The head of a robot's wrist swings 125° each way about the bend axis y and carries the tool's reducer. From the wrist centre, with x toward the forearm, the bend drive's cover sits at y = 111: a 140 mm spigot, eight M8 on a 161 mm circle and an 8 mm dowel. The fixed bend reducer, 133 mm across, is put in through that opening, and a fixed disc of 152 mm lies behind it at y = 42 to 54. The tool reducer bolts on at x = -148: body 96 mm, 33 deep, twelve M5 on 122 mm. At y = -52 a gear case enters with a 44 mm spigot at x = -90, carrying a 43 mm mitre gear, and is held by four M6. The wrist's neck, up to 94 wide and 90 high, must stay clear. The gauges that set the zero of the bend and tool axes each put a pin into a 4 mm H7 hole in the head: one in the ring's face at y = 46, at x = 0 and z = -85, the other on top of the nose at x = -126 and y = 0. Peak torque is 560 N m, the payload 50 kg. The gear room is greased; 600 a year.

The head has to reach round the neck from one side, hold machined seats on three sides and stay light at the arm's end. A cored sand casting in A356 does this in one piece.

The bend side is a ring of 182 mm. Its 140 mm mouth lets the 133 mm reducer in with 3.5 mm to spare all round, and the M8 circle runs through the middle of the remaining wall. Behind the mouth the ring opens to 160 mm, so the fixed disc has 4 mm of room. The threads end inside the thick lip.

The back of the casting is cut away to an angled outline, so that it passes the neck at full bend. The nose is 136 mm across, just enough for the tool reducer's screws. The 44 mm bore centres the gear case and lets its mitre gear through. Grease enters on the reducer's side and leaves underneath, across the gear room, through a sunk port.

The part in build123d (millimetres):

```python
"""Wrist head."""

import math
from bisect import bisect
from functools import cache
from itertools import accumulate
from typing import NamedTuple
from build123d import *

L_OUT, L_UP = 145, 540  # shoulder axis, from the swivel axis and the base's foot
LOWER_ARM = 870
ELBOW_OFFSET = 110
STOCK = 3  # on cast faces that are machined
LEAD = 0.5  # lead-in chamfer
EDGE_BREAK = 0.4  # on cut edges that a hand meets
MILLED = 0.05  # on a seat of over 100, which is beyond the boring head and is milled
PITCH = {3: 0.5, 4: 0.7, 5: 0.8, 6: 1, 8: 1.25, 10: 1.5, 12: 1.75, 16: 2, 20: 2.5}
SIDES = {"+X": (1, 0, 0), "-X": (-1, 0, 0), "+Y": (0, 1, 0), "-Y": (0, -1, 0), "+Z": (0, 0, 1), "-Z": (0, 0, -1)}
CENTRE = ((0, 0),)


def polar(radius, angle, at=(0, 0)):
    return at[0] + radius * math.cos(math.radians(angle)), at[1] + radius * math.sin(math.radians(angle))


def circle_of(count, diameter, start=0, at=(0, 0)):
    return [polar(diameter / 2, start + 360 * k / count, at) for k in range(count)]


def rect(u0, u1, v0, v1, radius):
    return [(u0, v0, radius), (u1, v0, radius), (u1, v1, radius), (u0, v1, radius)]


def square(side, radius, at=(0, 0)):
    return rect(at[0] - side / 2, at[0] + side / 2, at[1] - side / 2, at[1] + side / 2, radius)


def mirrored(half):
    return [*half, *((u, -v, *rest) for u, v, *rest in reversed(half) if v)]


def bends(corners):
    """Each corner with its radius, the ways to its two neighbours, and half its angle."""
    spots = [Vector(u, v) for u, v, _ in corners]
    for k, here in enumerate(spots):
        a, b = (spots[k - 1] - here).normalized(), (spots[(k + 1) % len(spots)] - here).normalized()
        yield here, corners[k][2], a, b, math.acos(a.dot(b)) / 2


class Reducer(NamedTuple):
    """A bought reducer. Its flange seats on z = 0, the input looks down and the output up."""
    bought: str
    ratio: float
    grams: tuple  # case, output, input
    flange: float
    thick: float
    bolts: tuple  # count, circle, thread
    body: float
    depth: float
    high: float  # output face above the seat
    out: float
    out_bolts: tuple
    bore: float
    shaft: float
    end: tuple = ()  # input end: diameter, length, bolt circle, thread
    ring: float = 0  # bore of the O-ring under an output that is open to the grease
    passage: float = 0  # where a grease passage leaves that output, between two bolts
    hub: float = 0  # the keyed H7 bore of an input that takes a gear's shank


class Cut(NamedTuple):
    """A machined feature, reached from one side. level: the finished face, or the mouth of a hole."""
    kind: str
    side: str
    level: float
    at: tuple
    d: float = 0
    depth: float = 0
    cored: float = 0
    pitch: float = 0


def faced(side, level, corners, depth=STOCK, cutter=0):
    """cutter: the size of a face or side mill that runs round inside the outline, where an end mill's holder has no room."""
    return Cut("face", side, level, corners, cutter, depth)


def bored(side, level, d, depth, cored=0, at=CENTRE):
    return Cut("bore", side, level, at, d, depth, cored)


def seat(side, level, d, depth, cored=0, at=CENTRE):
    """An H7 bore with a lead-in."""
    return Cut("seat", side, level, at, d, depth, cored)


def drilled(side, level, d, depth, at):
    return Cut("drill", side, level, at, d, depth)


def spotted(side, level, d, depth, at):
    """A flat counterbore or spot face."""
    return Cut("spot", side, level, at, d, depth)


def reamed(side, level, d, depth, at):
    return Cut("ream", side, level, at, d, depth)


def slot_outline(ends, d):
    a, b = (Vector(*end) for end in ends)
    along = (b - a).normalized() * (d / 2)
    across = along.rotate(Axis.Z, 90)
    return [(p.X, p.Y, d / 2) for p in (a - along - across, b + along - across, b + along + across, a - along + across)]


def tapped(side, level, d, depth, at, pitch=0):
    return Cut("tap", side, level, at, d, depth, pitch=pitch or PITCH[d])


B_REDUCER = Reducer("one-stage cycloidal reducer, size 133, 41 to 1, 245 N m, 612 at peak, sealed, with main bearings", -41, (1800, 2400, 200), 133, 14, (16, 123, 5), 110, 5, 57, 94, (12, 72, 8), 26, 40, hub=20)
T_REDUCER = Reducer("one-stage cycloidal reducer, size 134 short, 33 to 1, 167 N m, 412 at peak, sealed, with main bearings", -33, (2250, 550, 200), 134, 9, (12, 122, 5), 96, 33, 15, 88, (12, 64, 6), 22, 30, hub=12)
HEAD_MODULE = 1.5
HEAD_TEETH = 30
DRUM_H = 132
FRONT_EAR_HOLE = (-284, 714)
STOP_Y = 124
LOBE_R = 134
HEAD_ROWS = [(-151, -68, 68, 68, 2), (-130, -68, 73, 69, 2.2), (-103, -67, 84, 70, 3), (-70, -64, 90, 73, 4.5), (-36, -64, 91, 80, 6)]
HEAD_RELIEF = mirrored([(-63, -8, 12), (-112, -81, 6), (-112, -120, 3), (120, -120, 3)])  # lets the head swing 125 degrees past the neck
B_SEAT, RING_NEAR, RING_R = 54, 46, 91
B_OUTPUT = B_SEAT + B_REDUCER.high
HEAD_PILOT, BEND_COVER_CIRCLE = 140, 161
BEND_COVER_SCREWS, BEND_COVER_DOWEL = circle_of(8, BEND_COVER_CIRCLE, 22.5), [(-BEND_COVER_CIRCLE / 2, 0)]
HEAD_PORT_Y, HEAD_PORT = 92, (-106, 0)  # grease inlet of the last mitre pair's room
HEAD_OUTLET = ("-Z", -42, (-95, -12))  # across that room, sunk below the sweep of the wrist's neck
T_SEAT = -148
HEAD_SPAN = HEAD_MODULE * HEAD_TEETH
CROSS_AT = (-2 * HEAD_SPAN, 0)
CASE_IN = -52
CASE_SCREWS = mirrored([(-89, -36)])
THROUGH_SCREWS = mirrored([(-108, -35)])
CROSS_BOSS = 44
S_ZERO = (-210, 50)
ZERO_HOLES = {
    "base": ("+Z", DRUM_H - 4, 10, 16, S_ZERO), "swivel dog": ("+Z", 238, 10, 35, S_ZERO),
    "turret ear": ("-Y", 72, 12, 23, FRONT_EAR_HOLE), "shoulder dog": ("-Y", STOP_Y - 15, 12, 18, (FRONT_EAR_HOLE[1] - L_UP, -FRONT_EAR_HOLE[0] - L_OUT)),
    "elbow hub": ("+Z", 128, 6, 9, (LOWER_ARM, 160)), "casing barrel": ("-X", -LOBE_R - 1, 6, 9, (98, 0)),
    "casing nose": ("+Z", ELBOW_OFFSET + 93, 4, 7, (-268, 0)), "roll flange": ("-Y", -80, 4, 7, (0, 8)),
    "wrist body": ("-Y", 42, 4, 7, (0, -70)), "head ring": ("-Y", RING_NEAR, 4, 7, (0, -85)),
    "head nose": ("+Z", 71, 4, 9, (-126, 0)), "tool flange": ("-Y", -50, 4, 5, (0, 6)),
}


def point(side, level, u=0, v=0):
    return Vector({"X": (level, u, v), "Y": (u, level, v), "Z": (u, v, level)}[side[-1]])


def plane(side, level, at=(0, 0), turn=0):
    """The plane that looks to that side, its x turned from u toward v."""
    return Plane(point(side, level, *at), point(side, 0, *polar(1, turn)), SIDES[side])


def rounded_face(corners, lay):
    """A face with rounded corners; lay takes (u, v) into space."""
    arcs = []
    for here, radius, a, b, half in bends(corners):
        run = radius / math.tan(half)
        spots = [here + a * run, here + (a + b).normalized() * (radius / math.sin(half) - radius), here + b * run] if radius else [here]
        arcs.append([lay(p.X, p.Y) for p in spots])
    edges = []
    for before, arc in zip([arcs[-1], *arcs], arcs):
        if (arc[0] - before[-1]).length > 1e-6:
            edges.append(Edge.make_line(before[-1], arc[0]))
        if len(arc) > 1:
            edges.append(Edge.make_three_point_arc(*arc))
    return Face(Wire(edges))


def outline(axis, level, corners):
    return rounded_face(corners, lambda u, v: point(axis, level, u, v))


def merge(lump, blend, mode):
    """Joins a body to the part that is being built, with a fillet where they meet."""
    add(lump, mode=mode)
    if blend:
        fillet(edges(Select.NEW), blend)


def block(axis, start, end, corners, draft=0, edge=0, foot=0, blend=0, mode=Mode.ADD):
    """Extrudes an outline from start to end, with draft, and rounds its end (edge) and its start (foot)."""
    way, face = point(axis, end - start).normalized(), outline(axis, start, corners)
    with BuildPart(mode=Mode.PRIVATE) as lump:
        extrude(face if face.normal_at().dot(way) > 0 else outline(axis, start, corners[::-1]), abs(end - start), taper=draft)
        for radius, which in ((edge, -1), (foot, 0)):
            if radius:
                fillet(lump.faces().sort_by(Axis((0, 0, 0), way))[which].edges(), radius)
    merge(lump.part, blend, mode)


def barrel(axis, shape, at=CENTRE, mode=Mode.ADD, blend=0):
    """Revolves a line of (radius, level, fillet) about each centre."""
    half = [(0, shape[0][1], 0), *shape, (0, shape[-1][1], 0)]
    merge([Solid.revolve(rounded_face(half, lambda r, level: point(axis, level, *polar(r, 268, centre))), 360, Axis(point(axis, 0, *centre), point(axis, 1))) for centre in at], blend, mode)


def boss(axis, start, end, d, at=CENTRE, draft=0, edge=0, blend=0, mode=Mode.ADD):
    barrel(axis, [(d / 2 + abs(end - start) * math.tan(math.radians(draft)), start, 0), (d / 2, end, edge)], at, mode, blend)


def tap_drill(cut):
    """Diameter and full depth of the hole under a thread or a reamer."""
    if cut.kind == "ream":
        return cut.d - 0.2, cut.depth + 0.5
    return round(cut.d - cut.pitch + 0.01, 1), cut.depth + 2 * cut.pitch


def rims(solid, cut):
    """The outlines that an edge break follows."""
    lay = plane(cut.side, cut.level)
    wires = [face.outer_wire() for face in solid.faces().filter_by(lay) if abs(lay.to_local_coords(face.center()).Z) < 1e-3]
    return [wire for wire in wires if any(Face(wire).is_inside(point(cut.side, cut.level, *at)) for at in cut.at)]


def machine(cuts):
    """Takes the machined features off the part that is being built."""
    tools = []
    for cut in cuts:
        way, r = Vector(SIDES[cut.side]), cut.d / 2
        if cut.kind == "face":
            tools.append(Solid.extrude(outline(cut.side, cut.level, cut.at), way * (cut.depth + 0.2)))
            continue
        if cut.kind == "slot":
            tools.append(Solid.extrude(outline(cut.side, cut.level, slot_outline(cut.at, cut.d)), way * -cut.depth))
            continue
        half = [(r, 0), (r, -cut.depth), (0, -cut.depth - (0.364 * r if cut.kind == "drill" else 0))]
        if cut.kind == "seat":
            half = [(r + LEAD, 0), (r, -LEAD), *half[1:]]
        if cut.kind in ("tap", "ream"):
            d, deep = tap_drill(cut)
            half = [*half[:2], (d / 2, -cut.depth), (d / 2, -deep), (0, -deep - 0.182 * d)]
        if cut.kind == "spigot":
            half = [(r - LEAD, 0), (r, -LEAD), *half[1:]]
        half = [*half[:-1], (cut.cored / 2, -cut.depth), (cut.cored / 2, 0)] if cut.kind in ("spigot", "ring") else [(0, 0), *half]
        tool = Solid.revolve(Face(Wire.make_polygon([(u, 0, v) for u, v in half])), 360, Axis.Z)
        tools += [plane(cut.side, cut.level, centre, 33) * tool for centre in cut.at]
    if tools:
        add(tools, mode=Mode.SUBTRACT)


def section(x, y0, y1, z0, z1, n, slope):
    """A full, round-cornered outline across X. n: 2 an ellipse, 6 nearly square; both halves lean in from the middle by slope."""
    y, half, mid, edges = (y0 + y1) / 2, (y1 - y0) / 2, (z0 + z1) / 2, []
    for high in (z1 - mid, z0 - mid):
        lean = slope * abs(high)
        turns = [k * math.pi / 400 for k in range(401)]
        rise = [abs(math.sin(t)) ** (2 / n) if 0 < k < 400 else 0 for k, t in enumerate(turns)]
        fine = [(y + (half - lean * r) * math.copysign(abs(math.cos(t)) ** (2 / n), math.cos(t)), mid + high * r) for t, r in zip(turns, rise)]
        run = [0, *accumulate(math.dist(a, b) for a, b in zip(fine, fine[1:]))]
        spots = [(bisect(run, s := run[-1] * k / 12) - 1, s) for k in range(1, 12)]
        between = [[a + (b - a) * (s - run[i]) / (run[i + 1] - run[i]) for a, b in zip(fine[i], fine[i + 1])] for i, s in spots]
        ways = [Vector(0, -lean, way * high).normalized() * (run[-1] / 12) for way in (1, -1)]
        edges.append(Edge.make_spline([Vector(x, *p) for p in (fine[0], *between, fine[-1])], ways, parameters=list(range(13)), scale=False))
    return Wire(edges)


def flowing(rows, count=14, draft=0, at=Plane.XY):
    """A smooth solid along X through rows (x, y0, y1, z0, z1, n), lofted at even steps on curves that don't overshoot them."""
    rates = [[(v - u) / (b[0] - a[0]) for u, v in zip(a, b)] for a, b in zip(rows, rows[1:])]
    slopes = [rates[0], *([2 * p * q / (p + q) if p * q > 0 else 0 for p, q in zip(a, b)] for a, b in zip(rates, rates[1:])), rates[-1]]
    wires = []
    for i in range(count):
        x = rows[0][0] + (rows[-1][0] - rows[0][0]) * i / (count - 1)
        k = min(bisect([row[0] for row in rows], x), len(rows) - 1) - 1
        h = rows[k + 1][0] - rows[k][0]
        t = (x - rows[k][0]) / h
        row = [(1 + 2 * t) * (1 - t) ** 2 * a + t * (1 - t) ** 2 * h * p + t * t * (3 - 2 * t) * b + t * t * (t - 1) * h * q for a, b, p, q in zip(rows[k], rows[k + 1], slopes[k], slopes[k + 1])]
        wires.append(at * section(*row, math.tan(math.radians(draft))))
    return Solid.make_loft(wires)


def case_bolts(unit, at=(0, 0), start=0):
    return circle_of(*unit.bolts[:2], start + 180 / unit.bolts[0], at)


def zero_hole(name):
    *sizes, at = ZERO_HOLES[name]
    return reamed(*sizes, [at])


def grease_ports(side, level, reach, at):
    """Spot face, passage and thread, M10 x 1."""
    return [spotted(side, level + 8 * sum(SIDES[side]), 18, 8, at), drilled(side, level, 9, reach, at), tapped(side, level, 10, 11, at, 1)]


@cache
def wrist_head_casting():
    with BuildPart() as head:
        add(flowing([(x, y0, y1, -half, half, n) for x, y0, y1, half, n in HEAD_ROWS], 10))
        block("Y", -90, RING_NEAR, HEAD_RELIEF, mode=Mode.SUBTRACT)
        barrel("Y", [(RING_R, RING_NEAR, 3), (RING_R, B_OUTPUT + STOCK, 0)], blend=6)
        boss("Z", 55, 78, 20, [(-128, 20)], draft=8, edge=3, blend=6)
        boss("Y", 70, HEAD_PORT_Y, 17, [HEAD_PORT], draft=5)
        barrel("Y", [(80, 27, 3), (80, B_OUTPUT - 25, 4), (HEAD_PILOT / 2 - STOCK, B_OUTPUT - 25, 0), (HEAD_PILOT / 2 - STOCK, B_OUTPUT + 10, 0)], mode=Mode.SUBTRACT)
        block("Y", CASE_IN - STOCK, -90, rect(-126, 0, -90, 90, 3), mode=Mode.SUBTRACT)
        boss("Z", -90, HEAD_OUTLET[1], 20, HEAD_OUTLET[2:], draft=3, edge=2, mode=Mode.SUBTRACT)
        boss("Y", -70, 18, 38, [CROSS_AT], edge=10, mode=Mode.SUBTRACT)
        barrel("X", [(45, -160, 0), (45, -117, 0), (26, -117, 0), (25, -96, 6)], mode=Mode.SUBTRACT)
    return head.part


WRIST_HEAD_CUTS = [
    bored("+Y", B_OUTPUT + STOCK, 186, STOCK, HEAD_PILOT - 2 * STOCK),
    seat("+Y", B_OUTPUT, HEAD_PILOT + MILLED, 26, HEAD_PILOT - 2 * STOCK),
    tapped("+Y", B_OUTPUT, 8, 18, BEND_COVER_SCREWS),
    reamed("+Y", B_OUTPUT, 8, 8, BEND_COVER_DOWEL),
    faced("-Y", CASE_IN, rect(-125, -40, -80, 80, 10)),
    seat("-Y", CASE_IN, CROSS_BOSS, 44, 38, [CROSS_AT]),
    tapped("-Y", CASE_IN, 6, 16, CASE_SCREWS + THROUGH_SCREWS),
    faced("-X", T_SEAT, square(270, 40)),
    seat("-X", T_SEAT, T_REDUCER.body, T_REDUCER.depth + 1, 50),
    tapped("-X", T_SEAT, 5, 13, case_bolts(T_REDUCER)),
]
WRIST_HEAD_HOLES = [*grease_ports("+Y", HEAD_PORT_Y, 70, [HEAD_PORT])[1:], *grease_ports(*HEAD_OUTLET[:2], 28, HEAD_OUTLET[2:])[1:], zero_hole("head ring"), zero_hole("head nose")]
blank = wrist_head_casting()
cuts = WRIST_HEAD_CUTS + WRIST_HEAD_HOLES

with BuildPart() as part:
    add(blank)
    machine([cut for cut in cuts if cut.kind != "break"])
    if sharp := [edge for cut in cuts if cut.kind == "break" for rim in rims(part.part, cut) for edge in rim.edges()]:
        chamfer(list(dict.fromkeys(sharp)), EDGE_BREAK)

result = part.part
```
